A rotor motor sits in the open top of a pod and has to run in rain. Design the cover that turns with the propeller and sheds the water. Datum: top of the propeller's clamp plate, on the axis; mm.
- Clamp plate: 20 across, with two M3 threads 12 apart, in line with the blades. Each starts in a seat 6 across and 1.3 deep.
- Blades: they leave on opposite sides, within 13.2 either side of their centre line, from 6 below the datum down. The cover must lift off upward with the propeller in place.
- Propeller hub: 26 long and 20 wide, between -13 and -7.
- Motor bell: 48 across below -38, narrowing to 22 at -33; it turns with the cover. A spacer up to 23 across joins it to the propeller. The motor is varnished, and its bearings are sealed and stainless.
- Pod: fixed, top edge at -52, mouth 58.7 across.
- Speed: up to 6,600 rpm.
- Low mass; sun and rain.
- 240 a year.

To lift off over the blades, the cover needs slots that are open at the bottom, and these cut its skirt in two. As bare shell, each half weighs about 3 g, and at 6,600 rpm it pulls outward with roughly 35 N. A plain 1.2 mm shell would hold it only at the top.

Two 4 mm ribs therefore cross the inside, and a ring shelf joins them to the skirt 33.5 mm below the datum. They bring each half to about 6 g, and its pull to roughly 63 N. The stress is estimated at 16 MPa at full speed, still to be tested.

The slots are 27 mm wide and end 5.5 mm below the datum. Below the blades they stay open, so driven rain still reaches the motor, whose varnish and sealed bearings have to stand it. The skirt is 59.5 mm across, just wider than the pod's mouth, and stops 4 mm above its edge.

Two hollow posts stand in the plate's seats and centre the cover; the M3 screws go down inside them. Powder printing makes ribs, shelf and posts in one light PA12 piece, which paint seals.

The model, in CadQuery:

```python
"""Spinner. An umbrella over the motor, on two hollow posts that stand in the propeller plate. Two ribs and a shelf hold each half of its skirt in at 6,600 rpm. Here z = 0 is the skirt's lower edge, 48 mm below the datum, and the blades lie along x."""

import math
import cadquery as cq

CLEAR = {3: 3.4, 4: 4.5, 5: 5.3, 6: 6.4}
COUNTERBORE_D = 6
SEAT_Z = 212
MOTOR_H = 39
HUB_SCREW = 6
PROP_HUB = (26, 20, 6)
ADAPTER_H = 19
CAP_H = 7
CAP_SEAT_DEPTH = 1.3
PROP_Z = SEAT_Z + MOTOR_H + ADAPTER_H
CAP_Z = PROP_Z + PROP_HUB[2]
POD_ARCS = [(7, 70), (340, 82.7), (780, 90)]
POD_TOP = 231
SPINNER_ARCS = [(5, 40), (73.5, 89)]
SPINNER_Z, SPINNER_H, SPINNER_WALL = 235, 72, 1.2
BLADE_SLOT_W, BLADE_SLOT_H, BLADE_SLOT_R = 27, 42.5, 3
SPINNER_POST_D, SPINNER_FLOOR, SPINNER_NOSE_D = 8.6, 1.6, 5.85
SPINNER_RIB_T, SPINNER_RIB_R, SPINNER_RIB_PLAY, SPINNER_SHELF_Z, SPINNER_SHELF_R = 4, 8, 1.2, 14.5, 21  # ribs tie the two halves of the skirt together


def sin(a):
    return math.sin(math.radians(a))


def cos(a):
    return math.cos(math.radians(a))


def tan(a):
    return math.tan(math.radians(a))


def tangent_arcs(arcs, flat=0, inset=0):
    """Arcs that run on from each other, from a crown at depth 0: centre as (r, depth), radius, first and last slope."""
    r, depth, first, out = flat, 0, 0, []
    for radius, last in arcs:
        centre = (r - radius * sin(first), depth + radius * cos(first))
        out.append((centre, radius - inset, first, last))
        r, depth, first = centre[0] + radius * sin(last), centre[1] - radius * cos(last), last
    return out


def on_arc(arc, slope):
    (r, depth), radius = arc[:2]
    return r + radius * sin(slope), depth - radius * cos(slope)


def bullet(arcs, length, inset=0):
    """A round body with its tip on z = 0, which widens along the arcs and then straight on to z = length."""
    curves = tangent_arcs(arcs, 0, inset)
    r, z = on_arc(curves[-1], curves[-1][3])
    profile = cq.Workplane("XZ").moveTo(0, inset)
    for arc in curves:
        profile = profile.threePointArc(on_arc(arc, (arc[2] + arc[3]) / 2), on_arc(arc, arc[3]))
    return (
        profile.lineTo(r + (length - z) / tan(curves[-1][3]), length)
        .lineTo(0, length)
        .close()
        .revolve(360, (0, 0, 0), (0, 1, 0))
    )


def bullet_radius(arcs, z, inset=0):
    for arc in tangent_arcs(arcs, 0, inset):
        r, end = on_arc(arc, arc[3])
        if z <= end:
            return on_arc(arc, math.degrees(math.acos((arc[0][1] - z) / arc[1])))[0]
    return r + (z - end) / tan(arc[3])


POD_R = bullet_radius(POD_ARCS, POD_TOP)


def spinner_body(inset=0, below=0):
    body = bullet(SPINNER_ARCS, SPINNER_H + below, inset)
    return body.rotate((0, 0, 0), (1, 0, 0), 180).translate((0, 0, SPINNER_H))


SPINNER_SEAT, SPINNER_NOSE_H = CAP_Z + CAP_H - SPINNER_Z, CAP_SEAT_DEPTH - 0.1

places = [(x, 0) for x in (-HUB_SCREW, HUB_SCREW)]


def pins(d, z, h):
    return cq.Workplane("XY", origin=(0, 0, z)).pushPoints(places).circle(d / 2).extrude(h)


rib = (
    cq.Workplane("XY", origin=(0, 0, SPINNER_SHELF_Z))
    .box(SPINNER_RIB_T, 2 * POD_R, SPINNER_H, centered=(True, True, False))
    .cut(
        cq.Workplane("XY")
        .box(2 * SPINNER_RIB_T, BLADE_SLOT_W, 2 * (SPINNER_SEAT + SPINNER_RIB_PLAY))
        .edges("|X")
        .fillet(SPINNER_RIB_R)
    )
)
shelf = (
    cq.Workplane("XY", origin=(0, 0, SPINNER_SHELF_Z))
    .circle(POD_R)
    .circle(SPINNER_SHELF_R)
    .extrude(SPINNER_WALL)
)
room = spinner_body(SPINNER_WALL, 1)
for x, y in places:
    room = room.cut(rib.translate((x, y, 0)))
room = (
    room.cut(shelf)
    .cut(pins(SPINNER_POST_D, SPINNER_SEAT, SPINNER_H))
    .cut(pins(SPINNER_NOSE_D, SPINNER_SEAT, -SPINNER_NOSE_H))
)

blade_slot = (
    cq.Workplane("XY")
    .box(4 * POD_R, BLADE_SLOT_W, 2 * BLADE_SLOT_H)
    .edges("|X")
    .fillet(BLADE_SLOT_R)
)
spinner = (
    spinner_body()
    .cut(room)
    .cut(blade_slot)
    .cut(pins(CLEAR[3], SPINNER_SEAT - 2 * SPINNER_FLOOR, 4 * SPINNER_FLOOR))
    .cut(pins(COUNTERBORE_D, SPINNER_SEAT + SPINNER_FLOOR, SPINNER_H))
)

result = spinner
```
